At the tail of a combat robot, a small block must join the floor plate to a wear pad that takes knocks of up to 2 kN from behind. Take as datum the corner where the floor's rear edge meets the inner face of a side rail. One M5 screw comes up through the floor 15.5 mm inboard and 6 mm forward of it; two more come from behind through the pad, 6 mm above the floor, at 6.5 and 24.5 mm inboard. The floor strip is 35 mm wide. A gearbox of 35.5 mm diameter passes over it, its axis 26 mm forward and 24.5 mm above the floor. Six blocks are needed a year.

Stock square bar does this with one saw cut and three tapped holes. The gearbox sets the section: the top front corner of a 12 mm square lies √(14² + 12.5²) = 18.8 mm from its axis, 1 mm clear of the case.

At 31 mm long, the bar butts on the rail and reaches 6.5 mm past both pad screws. All three M5 threads run right through, so there are no blind holes to bottom in. The floor screw crosses midway between the pad screws, 9 mm from each, which leaves 4 mm of metal between threads.

A 2 kN knock, if the floor screw took it alone, would shear it at 2,000 / 14.2 = 141 MPa. 6061 is strong enough and light.

CAD program (CadQuery, mm):

```python
"""Nut bar.

The origin is the bar's middle, 15.5 mm inboard and 6 mm forward of the corner of floor and rail, and 6 mm above the floor.
X runs across the robot, +Y is forward and +Z is up.
"""

import cadquery as cq

NUT_BAR, NUT_BAR_LENGTH = 12, 31
NUT_BAR_PITCH = 18

bar = (
    cq.Workplane("XY")
    .box(NUT_BAR_LENGTH, NUT_BAR, NUT_BAR)
    .faces("<Y")
    .workplane(origin=(0, 0, 0))
    .pushPoints([(way * NUT_BAR_PITCH / 2, 0) for way in (-1, 1)])
    .hole(5)
    .faces("<Z")
    .workplane(origin=(0, 0, 0))
    .hole(5)
)

result = bar
```
